This plate closes the underside of a pool cleaner and carries its suction mouth; 20,000 a year are needed, for chlorinated water. Measure x across and y forward from the cleaner's middle, z up from the plate's underside. The chassis leaves room for x ±131.7, y -92 to 98 and z 0 to 12, with an opening of 164.6 x 28.6 mm at y -75 for the way up to the filter basket. The basket rests on the mouth's rim at z 40, where its own opening is 158.6 x 22.6. Its socket reaches down round the mouth to z 28; it is 163.2 x 27.2 mm at z 40 and widens downward by 1° a side. Five chassis bosses for 3.5 mm tapping screws end at z 5.5, at (±118, 62), (±80, 70) and (0, -48). The plate carries two steel ballast plates, 90 x 60 x 6 mm and 0.26 kg each, centred at (±58, 10), and two rubber blades, 44 x 3 mm, that hang through it at (±106, -62), turned 70° from x. A 3 mm thick bracket crosses the front edge from z 4.6 up.

The plate has to be a floor, a duct and a tray at once, so I mould it in ABS as one piece. It is 261.6 x 187 mm with a 2.5 mm skin, and a 2 mm rim rises 12 mm to the chassis to stiffen it.

The mouth is 160 x 24 mm below and narrows with 1° of draft to the basket's opening. Its 2 mm walls rise to z 40, and the last 1.4 mm is chamfered to lead the basket on. Behind the mouth, from x -84 to 84, its wall and the rim are one, 2.9 mm thick at the underside and 3.3 mm at the chassis. As two walls they would leave a groove only 0.6 mm wide at the top that closes to nothing 7.3 mm down, and the sliver of steel that forms it would break. With no rim there, the pump would draw unfiltered water through the 0.5 mm gap between the mouth and the chassis; the joined wall covers that gap and reaches 0.8 mm under the chassis. To keep it that thin, the plate's rear edge steps in there by up to 1.4 mm. The wall may sink slightly inside the mouth, where that does no harm.

At each boss the plate rises to z 5.5, with an 8.4 mm well from below. The screw heads are sunk and 2.3 mm of plastic lies under each. Ribs 6 mm high fence the ballast with 0.5 mm of play, so it can't slide. The blades get slots of 44.4 x 3.4 mm. A 5.6 mm notch clears the bracket at the front, and a 6 mm hole drains the space above the skin.

The part in build123d (millimetres):

```python
"""Floor plate. Its underside is at z = 12 here, so heights are 12 more than in the brief."""

import math
from build123d import *

WALL = 2.5
DRAFT, LEAST_DRAFT = 1, 0.55  # degrees, on the mouth and on the ribs
CLEAR = {2.9: 3.2, 3: 3.4, 3.5: 3.9, 4.2: 4.6}
WELL_D = 8.4  # room for a screw's head
FLOOR_Z = 24
PLATE_Z = 12
DRAIN_D = 6
PLATE_DRAIN_AT = (0, 25)
INLET_Y, INLET, NECK_Z = -75, (160, 24), 52
PLATE_SCREWS, PLATE_BOSS_Z = [(-118, 62), (-80, 70), (80, 70), (118, 62), (0, -48)], 17.5
BLADE_AT, BLADE_TURN, BLADE_LENGTH = (106, -62), 70, 44
BALLAST, BALLAST_AT = (90, 60, 6), (58, 10)


def tan(degrees):
    return math.tan(math.radians(degrees))


SIDES = (-1, 1)
CUT = Mode.SUBTRACT


def up(x=0, y=0, z=0):
    return Plane.XY.shift_origin((x, y, 0)).offset(z)


def on(planes, shape):
    return [plane.location * shape for plane in planes]


def turned(*outline):
    """A (radius, height) outline, revolved about z."""
    with BuildPart() as feature:
        with BuildSketch(Plane.XZ):
            Polygon(*outline, align=None)
        revolve(axis=Axis.Z)
    return feature.part


def post(d, height, draft=0.0, start=0.0):
    """A round boss or hole of diameter d at start, that narrows toward height."""
    return turned((0, start), (d / 2, start), (d / 2 - abs(height - start) * tan(draft), height), (0, height))


def slab(x0, x1, y0, y1, z0, z1, r=0.0, draft=0.0):
    """A block with that plan at z0, and corners r, that narrows toward z1."""
    with BuildPart() as feature:
        for z, less in ((z0, 0), (z1, abs(z1 - z0) * tan(draft))):
            with BuildSketch(up((x0 + x1) / 2, (y0 + y1) / 2, z)):
                if r:
                    RectangleRounded(x1 - x0 - 2 * less, y1 - y0 - 2 * less, r - less)
                else:
                    Rectangle(x1 - x0 - 2 * less, y1 - y0 - 2 * less)
        loft(ruled=True)
    return feature.part


def rib(a, b, z0, z1, root=1.6):
    """A rib from a to b in plan, root thick at z0, with half a degree of draft toward z1."""
    length = math.dist(a, b)
    return Pos(*a) * Rot(0, 0, math.degrees(math.atan2(b[1] - a[1], b[0] - a[0]))) * slab(0, length, -root / 2, root / 2, z0, z1, draft=LEAST_DRAFT)


def blade_place(side):
    return Pos(side * BLADE_AT[0], BLADE_AT[1]) * Rot(0, 0, side * BLADE_TURN)


def inlet(grow, z0, z1, draft=DRAFT):
    """The suction slot, grown by a wall; it narrows upward."""
    less = (z0 - PLATE_Z) * tan(DRAFT) - grow
    return slab(-INLET[0] / 2 + less, INLET[0] / 2 - less, INLET_Y - INLET[1] / 2 + less, INLET_Y + INLET[1] / 2 - less, z0, z1, r=3 - less, draft=draft)


PLATE = (-130.8, 130.8, -91.5, 95.5)

top = PLATE_Z + WALL
with BuildPart() as plate:
    add(slab(*PLATE, FLOOR_Z, PLATE_Z, r=6, draft=4))
    add(slab(*[v - math.copysign(2, v) for v in PLATE], FLOOR_Z + 1, top, r=4, draft=4), mode=CUT)
    add([inlet(2, top - 1, NECK_Z - 1.4), inlet(2, NECK_Z - 1.4, NECK_Z, 35)])
    # behind the mouth its wall and the rim are one, as a groove between them would be too narrow for the mould's steel
    add(slab(-85, 85, -90.5, -87, top - 1, FLOOR_Z, draft=DRAFT))
    add(slab(-84, 84, -95, -89.9, PLATE_Z - 1, FLOOR_Z + 1, draft=DRAFT), mode=CUT)  # keeps that wall about 3 thick
    add(inlet(0, PLATE_Z - 1, NECK_Z + 1), mode=CUT)
    screws = [up(*at) for at in PLATE_SCREWS]
    add(on(screws, post(WELL_D + 4.4, PLATE_BOSS_Z, 5, start=top - 1)))
    add(on(screws, post(WELL_D, PLATE_BOSS_Z - 2.3, 3, start=PLATE_Z - 1)) + on(screws, post(CLEAR[3.5], 20, start=10)), mode=CUT)
    for side in SIDES:  # a fence round each ballast plate
        x, y, (long, wide, _) = side * BALLAST_AT[0], BALLAST_AT[1], BALLAST
        add([rib((x + s * (long / 2 + 1.3), y - 25), (x + s * (long / 2 + 1.3), y + 25), top - 1, top + 6) for s in SIDES])
        add([rib((x - 30, y + s * (wide / 2 + 1.3)), (x + 30, y + s * (wide / 2 + 1.3)), top - 1, top + 6) for s in SIDES])
    add([blade_place(side) * slab(-BLADE_LENGTH / 2 - 0.2, BLADE_LENGTH / 2 + 0.2, -1.7, 1.7, PLATE_Z - 1, top + 1) for side in SIDES], mode=CUT)
    add(slab(-2.8, 2.8, 90, 100, 16.2, FLOOR_Z + 1, draft=-3), mode=CUT)  # for the bracket at the front edge
    add(up(*PLATE_DRAIN_AT, PLATE_Z - 1).location * post(DRAIN_D, 5), mode=CUT)

result = plate.part
```
